- Job: one half of the wall of a small hollow wooden string instrument, from the tail's centreline to the neck's.
- Outer face, from the tail: arcs of R145 through 22°, R66 through 89°, R164 through 17°, R46 through 68° (hollow), R55 through 68° and R46 through 52°, each after 2 mm of straight; then 24.9 mm straight to the neck.
- Heights count from the underside of the back. The wall stands between back and top, from 2 to 72 mm.
- Two 6 mm dowels cross the neck's centreline at 42 and 62 mm.
- A control case, 49.9 x 32.9 mm with 2.5 mm corners, enters 304 mm along the outer face, centred at 37 mm height.
- Its four 2 mm wood screws stand square to the wall, 20 mm along it either way and 21.5 mm above and below, and run on into blocks behind.
- Rooms at 30 to 70% humidity.
- 10,000 a year.

The wall has to follow bends as tight as R46 and stay whole as humidity changes. I use mahogany-faced plywood, 2 mm thick and bent over a hot form. At R46 its faces strain by 1 / 45 = 2.2%; a 3 mm sheet would strain by 3.4%.

The strip is 70 mm high and about 405 mm long on its outer face.

The case's opening is 51 x 34 mm with R3 corners, which leaves about 0.5 mm all round. It is routed after bending, because an opening cut first would weaken the strip and let it kink in the form.

The four 1.6 mm pilots for the case's screws are also drilled after bending, in a jig, square to the curved wall. The neck end gets half of each 7 mm dowel hole. That clears the 6 mm dowels by 0.5 mm all round, so the thin wall doesn't have to place them.

The part in CadQuery (millimetres):

```python
"""Bass side. One bent side with the opening for its case; it stands on the back."""

import cadquery as cq
from math import cos, radians, sin

BASS = 1
DEPTH = 74
PLY = 2
RIM_HEIGHT = DEPTH - 2 * PLY
RIM_ARCS = [(145, -22), (66, -89), (164, -17), (46, 68), (55, -68), (46, -52)]  # radius and turn, from the tail
RIM_EASE = 2  # straight run ahead of each arc
DOWEL_D = 6
DOWEL_Z = (42, 62)
DOWEL_CLEAR = DOWEL_D + 1
PILOT_D = 1.6
FLANGE_T = 2.5
FLANGE_H = 51
CASE_SCREW_Y = FLANGE_H / 2 - 4
PREAMP_PORT = dict(side=BASS, at=304, opening=(51, 34), screws=20)  # at: along the rim from the tail; screws: either way from there
OPENING_R = 3


def heading(angle):
    return cq.Vector(cos(radians(angle)), sin(radians(angle)), 0)


def lay_rim():
    """The bass side's outer face as runs of (station, length, start point, heading, turn)."""
    runs, station, point, way = [], 0, cq.Vector(0, 0, 0), 90
    for radius, turn in RIM_ARCS:
        for length, bend in ((RIM_EASE, 0), (radius * radians(abs(turn)), turn)):
            runs.append((station, length, point, way, bend))
            point = point + heading(way + bend / 2) * (2 * radius * sin(radians(abs(bend) / 2)) if bend else length)
            station, way = station + length, way + bend
    runs.append((station, point.y, point, way, 0))
    return [(s, length, p - cq.Vector(point.x, 0, 0), w, bend) for s, length, p, w, bend in runs]


RIM = lay_rim()
RIM_L = RIM[-1][0] + RIM[-1][1]


def rim_at(station, inset=0, side=BASS):
    """Point and heading of the rim, inset toward the inside of the body."""
    start, length, point, way, turn = [run for run in RIM if run[0] <= station][-1]
    gone = station - start
    bend = turn * gone / length
    point = point + heading(way + bend / 2) * (2 * length / radians(turn) * sin(radians(bend / 2)) if turn else gone)
    point = point + heading(way + bend - 90) * inset
    return cq.Vector(point.x, side * point.y, 0), side * (way + bend)


def rim_band(outer, inner, side):
    """The strip of the plan between two insets, from the tail to the far end."""

    def spot(station, inset):
        point, _ = rim_at(station, inset, side)
        return point.x, point.y

    band = cq.Workplane("XY", origin=(0, 0, PLY)).moveTo(*spot(0, outer))
    for start, length, _, _, turn in RIM:
        end = spot(start + length, outer)
        band = band.threePointArc(spot(start + length / 2, outer), end) if turn else band.lineTo(*end)
    band = band.lineTo(*spot(RIM_L, inner))
    for start, length, _, _, turn in reversed(RIM):
        end = spot(start, inner)
        band = band.threePointArc(spot(start + length / 2, inner), end) if turn else band.lineTo(*end)
    return band.close()


def port_plane(port):
    side = port["side"]
    point, way = rim_at(port["at"], 0, side)
    return cq.Plane(point + cq.Vector(0, 0, DEPTH / 2), heading(way) * -side, heading(way + 90 * side))


def port_screws(port):
    """The seats of a case's four screws: z square to the wall, x away from the case's middle."""
    side = port["side"]
    seats = []
    for way in (-1, 1):
        point, along = rim_at(port["at"] + way * port["screws"], -FLANGE_T, side)
        for y in (-CASE_SCREW_Y, CASE_SCREW_Y):
            origin = point + cq.Vector(0, 0, DEPTH / 2 + y)
            seats.append(cq.Plane(origin, heading(along) * way, heading(along + 90 * side)))
    return seats


def port_window(port):
    return cq.Sketch().rect(*port["opening"]).vertices().fillet(OPENING_R)


port = PREAMP_PORT

wall = rim_band(0, PLY, port["side"]).extrude(RIM_HEIGHT)
wall = wall.cut(cq.Workplane(port_plane(port)).placeSketch(port_window(port)).extrude(12, both=True))
wall = wall.cut(
    cq.Workplane("YZ")
    .pushPoints([(0, z) for z in DOWEL_Z])
    .circle(DOWEL_CLEAR / 2)
    .extrude(2 * PLY, both=True)
)
for seat in port_screws(port):
    wall = wall.cut(cq.Workplane(seat).circle(PILOT_D / 2).extrude(8, both=True))

result = wall
```
